Please design the frame round the two buttons on top of our robot vacuum. It keeps the buttons in when the robot is turned over, and it must never hold one down on its switch.

Heights are from the plastic deck that it is fixed to; lengths are from the midpoint between the buttons.
- Deck opening: 17.8 x 32.8 mm, round-ended.
- Glass on the deck: 3 mm thick, with a round-ended cut-out of 26 x 41 mm.
- Buttons: 13.4 mm across, centred 8.3 mm either side of the midpoint along the cut-out. Their tops are at 3.3 mm.
- Each button has a flange 15.4 mm across, from 0.2 to 1.2 mm high at rest. It travels down 0.3 mm.

It lives indoors and is touched daily. It is seen against white glass and carries the brand's gold. We need 60,000 a year.

The frame has to trap two flanges, clear the glass and look finished. It is moulded in ABS, which takes paint well, and sprayed gold.

The outline is 25 x 40 mm, which leaves 0.5 mm to the glass all round. The top stands at 3.3 mm, level with the buttons and 0.3 mm above the glass, with a 0.5 mm chamfer. A recess 0.4 mm deep inside the rim lets the buttons stand up for a finger to find.

Each hole is 13.9 mm, so a button has 0.25 mm of play all round while its flange is caught by 0.75 mm. The hollow underneath is 1.5 mm deep. With the flange's top at 1.2 mm, that leaves 0.3 mm of lift, so the frame can't press on a switch.

The solid border round the hollow is 3 mm wide and is the glue face. No screw shows.

CAD program (build123d, mm):

```python
"""Bezel, drawn in its place on the robot: the deck's top is at z = 75, and the midpoint between the buttons is at x = 0, y = -115. Its length lies along y."""

import math
from build123d import *

DRAFT = 0.6
DECK = 75.0
PLATE_T = 3.0
BEZEL_Y, BEZEL_W, BEZEL_L, BUTTON_PITCH, BUTTON_D = -115.0, 25.0, 40.0, 16.6, 13.4


def polar(radius, angle, centre=(0, 0)):
    return centre[0] + radius * math.sin(math.radians(angle)), centre[1] - radius * math.cos(math.radians(angle))


def turned(point, angle, centre=(0, 0)):
    c, s, u, v = math.cos(math.radians(angle)), math.sin(math.radians(angle)), point[0] - centre[0], point[1] - centre[1]
    return centre[0] + u * c - v * s, centre[1] + u * s + v * c


def bearing_to(a, b):
    return math.degrees(math.atan2(b[1] - a[1], b[0] - a[0]))


BUTTONS = [(0, BEZEL_Y + s * BUTTON_PITCH / 2) for s in (-1, 1)]


def discs(diameter, *spots):
    with BuildSketch() as sketch:
        with Locations(*(spots or [(0, 0)])):
            Circle(diameter / 2)
    return sketch.sketch


def hull(*circles):
    """The outline of a band laid round circles, each (centre, radius)."""
    outer = [max(circles, key=lambda c: turned(c[0], -a / 2)[0] + c[1]) for a in range(720)]
    ring = [c for c, before in zip(outer, outer[-1:] + outer) if c != before]
    turns = [bearing_to(a, b) - math.degrees(math.acos((ra - rb) / math.dist(a, b))) for (a, ra), (b, rb) in zip(ring, ring[1:] + ring)]
    on = lambda circle, angle: polar(circle[1], angle + 90, circle[0])
    with BuildSketch() as sketch:
        with BuildLine():
            for circle, after, come, go in zip(ring, ring[1:] + ring, turns[-1:] + turns, turns):
                ThreePointArc(on(circle, come), on(circle, come + (go - come) % 360 / 2), on(circle, go))
                Line(on(circle, go), on(after, go))
        make_face()
    return sketch.sketch


def prism(sketch, start, end, lean=DRAFT, on=Plane.XY):
    """A sketch extruded from start to end; it narrows toward the end by lean degrees."""
    base = on.offset(start)
    solids = [extrude(base.location * face, amount=end - start, dir=on.z_dir, mode=Mode.PRIVATE).solid() for face in sketch.faces()]
    walls = lambda solid: [f for f in solid.faces() if abs(f.normal_at().dot(on.z_dir)) < 0.5]
    return Part([s.draft(walls(s), base, lean if end > start else -lean) for s in solids] if lean else solids)


def pad(*args, **words):
    add(prism(*args, **words))


def pocket(*args, **words):
    add(prism(*args, **words), mode=Mode.SUBTRACT)


def holes(diameter, spots, start, end, on=Plane.XY):
    pocket(discs(diameter, *spots), start, end, 0, on)


def stadium(grow):
    reach = (BEZEL_L - BEZEL_W) / 2
    return hull(*[((0, BEZEL_Y + s * reach), BEZEL_W / 2 + grow) for s in (1, -1)])


top = DECK + PLATE_T + 0.3
with BuildPart() as part:
    pad(stadium(0), DECK, top)
    chamfer(part.faces().sort_by(Axis.Z)[-1].edges(), 0.5)
    pocket(stadium(-2), top - 0.4, top, 0)
    pocket(stadium(-3), DECK, DECK + 1.5, 0)  # the buttons have 0.3 of lift, so that they never hold a switch down
    holes(BUTTON_D + 0.5, BUTTONS, DECK, top)

result = part.part
```
